- Finishes the rear end of a treadmill's handrail, where a runner's hand or hip may brush past.
- The end is a flat face, sloping at 40 degrees to the handrail's length. Datum: the point where the core tube's axis meets it.
- Foam on the face: an oval about 130 mm long up the slope and 60 mm wide, its middle 11 mm up the slope from the datum.
- In the foam is the open mouth of a steel tube, 47 mm up the slope by 30 mm across, centred on the datum. The tube runs on square to the face's width, but at 40 degrees to the face.
- No load but knocks; sweat and cleaning.
- 6,000 a year.

The cap is an oval ABS plate, 124 x 56 mm and 4 mm thick, centred 11 mm up the slope like the foam. It stays a little inside the foam's edge all round, so a hand from the side meets the soft edge, not the plastic, first. Its own outer edge is rounded by 3.2 mm.

It is glued on, and a low rib on its back goes into the tube's mouth, so that nobody has to line it up by eye. The rib is a closed frame of 42 x 28 mm, with 1 mm of play on each side across the mouth. Because the tube runs off at an angle, its bore shifts up the slope with depth. The rib is set 1.5 mm up the slope to follow it, and is only 2.5 mm deep.

A rib 38 mm long, set 2.5 mm up the slope, would be too loose for that: the cap could slide 3.9 mm down the slope, where it has 3 mm of foam to spare, and so overhang the edge by 0.9 mm. At 42 mm and 1.5 mm, the rib has 0.9 mm of play each way along the slope. Sideways, the 1 mm of play would use up all the foam beside a plate 58 mm wide; at 56 mm, the plate has 2 mm of foam on each side and keeps at least 1 mm.

A plain two-part injection mould makes it, parted on the back. The rib's 2 mm walls, thin against the plate, keep sink marks off the face.

CAD program (CadQuery, mm):

```python
"""Handrail cap. An oval plate; the rib behind it finds the core's mouth."""

import cadquery as cq

TIP_CAP, TIP_CAP_T, TIP_CAP_SHIFT = (124, 56), 4, 11

rib = (
    cq.Workplane("XY", origin=(1.5, 0, 0))
    .rect(42, 28)
    .extrude(-2.5)
    .edges("|Z")
    .fillet(4)
)
mouth = (
    cq.Workplane("XY", origin=(1.5, 0, 0))
    .rect(38, 24)
    .extrude(-2.5)
    .edges("|Z")
    .fillet(2)
)

cap = (
    cq.Workplane("XY", origin=(TIP_CAP_SHIFT, 0, 0))
    .ellipse(TIP_CAP[0] / 2, TIP_CAP[1] / 2)
    .extrude(TIP_CAP_T)
    .faces(">Z")
    .edges()
    .fillet(TIP_CAP_T - 0.8)
    .union(rib.cut(mouth))
)

result = cap
```
